- The soft body under the skin on the left side of a giant spider's head and breast. The skin adds 3 mm outside.
- Datum: the top of a level steel plate, in the body's middle plane; y runs toward the tail, z up.
- It stands on the plate's edge, up to 144 mm from the middle. The plate's rear corner is cut off straight, from x = 116, y = 8 to x = 50, y = 50. Screw heads 6 mm high and 10 mm across reach 134 mm at y = −109, and one stands at x = 100, y = −265.
- At z = 123 it carries the edge of the head's cover, about 350 mm wide.
- A 12 mm cross shaft lies at y = −326, z = 40. A rubber cap on it, 46 mm across, reaches from x = 56 to 107 mm and rocks 10 degrees. The feeler on it, up to 47 mm wide near the head, rises to 43 degrees; the one on the right half, which mirrors this part, rises to 50.
- A fang 40 mm wide leaves the front at x = 27, above z = 62.
- Rear: a ball of 55 mm radius at y = 18, z = 103.
- Indoors; 50 a year.

It fills shape and carries little, so it is polyurethane foam, moulded between a cavity and a core. Its closed surface takes the skin well.

The wall is 10 mm, but only 3 mm behind the feeler's dent. At the foot the foam's outside lies 147 mm from the middle, so its inside is at 137: it still stands on the plate's edge, save for some 25 mm near x = 92, y = 24. There its whole thickness lies past the edge, with a gap of up to 1 mm, which misses the brief: the foot must be made 5 mm thicker there on the inside, where no screw head is near. It clears the screw heads by about 3 mm at the side, and by 1 mm at x = 100, y = −265. With 15 mm all round it would sit on them.

Ahead of y = −352 the foam is solid, which gives the mouth firm edges and a flat seat behind for a closing sheet. The mouth reaches 52 mm from the middle and leaves 5 mm beside the fang. Its floor is at z = 62.

The cap gets a recess 49 mm wide, open in front, with 1.5 mm round the cap and 2 mm at its inner end, and the shaft a 16 mm hole. Behind the cap the recess runs right through the wall into the hollow head, so the cap itself fills the opening, but for that 1.5 mm. Above it a dent 60 mm wide, which is 54 once the skin is on, gives the rising feeler its room. At the rear a round cut fits the waist's ball. The middle face is flat, to be glued to the right half.

CAD program (CadQuery, mm):

```python
"""Left flank foam. z counts from the floor, 392 mm below the brief's datum, the top of the hip plate."""

import math
import cadquery as cq

SLIP = 0.2  # play of tabs, spigots and glued seats
THICK_PLATE = 6
FLOOR_Z = 386  # underside of the hip plate
FLOOR_TOP = FLOOR_Z + THICK_PLATE
PALP_AT = (-326, 432)  # y and z of the cross shaft
PALP_X = 88
PALP_RISE = (33, 40)
PALP_SWING = (-10.5, 10)
FANG_X = 27
SHAFT_D = 12
CAP_D, CAP_FROM, CAP_TO, PALP_HOLLOW = 46, 56, 107, 54
WAIST_AT = (18, 495)
WAIST_BALL = 55
SEAM_Z = 515
SKIN = 3
FOAM_WALL = 10
HEAD = (-381, -170, 8, 176, 1.9, 2.2)
FLANK = [(FLOOR_TOP, -326, -120, 56, 150, 2.6, 3), (410, -350, -128, 53, 151, 2.2, 2.9), (432, -366, -140, 30, 154, 1.8, 2.8),
         (454, -373, -152, 8, 163, 1.65, 2.5), (484, -379, -164, 6, 173, 1.7, 2.3), (SEAM_Z, *HEAD)]
MOUTH_W, MOUTH_Z, MOUTH_Y = 104, 454, -354
LINER = [(36, 446), (52, 482), (62, SEAM_Z)]
LINER_T = 2


def mirrored(half):
    """The corners of a whole outline, from those of its left half."""
    return [*half, *[(-x, y) for x, y in reversed(half)]]


def eased(rows, steps, count):
    """Rows at even steps, on curves that pass through the given ones and never overshoot them."""
    rates = [[(v - u) / h for u, v in zip(a, b)] for a, b, h in zip(rows, rows[1:], steps)]
    slopes = [rates[0], *([2 * p * q / (p + q) if p * q > 0 else 0 for p, q in zip(a, b)] for a, b in zip(rates, rates[1:])), rates[-1]]
    out = []
    for i in range(count):
        s, k = i * sum(steps) / (count - 1), 0
        while k < len(steps) - 1 and s > steps[k]:
            s, k = s - steps[k], k + 1
        t, h = s / steps[k], steps[k]
        out.append([(1 + 2 * t) * (1 - t) ** 2 * a + t * (1 - t) ** 2 * h * p + t * t * (3 - 2 * t) * b + t * t * (t - 1) * h * q
                    for a, b, p, q in zip(rows[k], rows[k + 1], slopes[k], slopes[k + 1])])
    return out


def half_carved(arches):
    cuts = [arches[0], arches[-1], [arch[0] for arch in arches] + [arch[-1] for arch in reversed(arches)]]
    for near, far in zip(arches, arches[1:]):
        for j, (a, b, c, d) in enumerate(zip(near, near[1:], far[1:], far)):
            cuts += [(a, b, c), (a, c, d)] if j % 2 else [(a, b, d), (b, c, d)]
    faces = [cq.Face.makeFromWires(cq.Wire.makePolygon(cut, close=True)) for cut in cuts]
    return cq.Workplane(obj=cq.Solid.makeSolid(cq.Shell.makeShell(faces)))


def plan(shape, s, inset):
    """A shell's outline at s (0 in front, pi at the rear): its y, and the share of the full width that it has there."""
    front, widest, rear, _, *fullness = shape
    c = math.cos(s)
    reach, n = (widest - front, fullness[0]) if c > 0 else (rear - widest, fullness[1])
    return widest - (reach - inset) * c, max(1 - abs(c) ** n, 0) ** (1 / n)


def flank_body(wall):
    """The left half of the head and breast, from the hip plate up to the carapace."""
    rows, columns = 11, 26
    arches = []
    for z, *shape in eased(FLANK, [b[0] - a[0] for a, b in zip(FLANK, FLANK[1:])], rows + 1):
        arches.append([])
        for j in range(columns + 1):
            y, share = plan(shape, math.pi * j / columns, wall)
            arches[-1].append(cq.Vector((shape[3] - wall) * share, y, z))
    return half_carved(arches)


def waist_ball():
    """The front half of the ball, with its seam in the middle plane."""
    plane = cq.Plane(origin=(0, *WAIST_AT), xDir=(0, 0, -1), normal=(0, -1, 0))
    return cq.Workplane(plane).sphere(WAIST_BALL + SLIP / 2, angle1=0)


def mouth():
    return (
        cq.Workplane("XZ", origin=(0, MOUTH_Y, 0))
        .center(0, MOUTH_Z + 40)
        .rect(MOUTH_W, 80)
        .extrude(50)
        .edges("|Y")
        .fillet(20)
    )


def palp_recess():
    """Where a palp's cap lies in the side of the head, with the hole for its shaft."""
    shaft = (
        cq.Workplane("YZ", origin=(FANG_X, 0, 0))
        .center(*PALP_AT)
        .circle(SHAFT_D / 2 + 2)
        .extrude(CAP_FROM)
    )
    return (
        cq.Workplane("YZ", origin=(CAP_FROM - 2, 0, 0))
        .center(PALP_AT[0] - 20, PALP_AT[1])
        .slot2D(40 + CAP_D + 3, CAP_D + 3)
        .extrude(CAP_TO - CAP_FROM)
        .union(shaft)
    )


def palp_hollow(wall):
    """The dent in the head that a palp's thigh rises into."""
    rise = math.radians(max(PALP_RISE) + PALP_SWING[1])
    plane = cq.Plane(origin=(PALP_X, *PALP_AT), xDir=(1, 0, 0), normal=(0, -math.cos(rise), math.sin(rise)))
    width = PALP_HOLLOW + 2 * wall
    return (
        cq.Workplane(plane)
        .workplane(offset=CAP_D / 4 - wall)
        .center(20, 0)
        .slot2D(40 + width, width)
        .extrude(100)
    )


def flank_room():
    # The foam is solid round the mouth, with a flat seat behind it for the liner
    behind = cq.Workplane("XZ", origin=(0, MOUTH_Y + LINER_T, 450)).rect(1000, 1000).extrude(-1000)
    return flank_body(SKIN + FOAM_WALL).intersect(behind).cut(palp_hollow(2 * SKIN))


def liner_seat():
    return (
        cq.Workplane("XZ", origin=(0, MOUTH_Y + 2 * FOAM_WALL, 0))
        .polyline(mirrored(LINER))
        .close()
        .extrude(2 * FOAM_WALL)
    )


result = (
    flank_body(SKIN)
    .cut(palp_hollow(SKIN))
    .cut(flank_room())
    .cut(liner_seat())
    .cut(mouth())
    .cut(palp_recess())
    .cut(waist_ball())
)
```
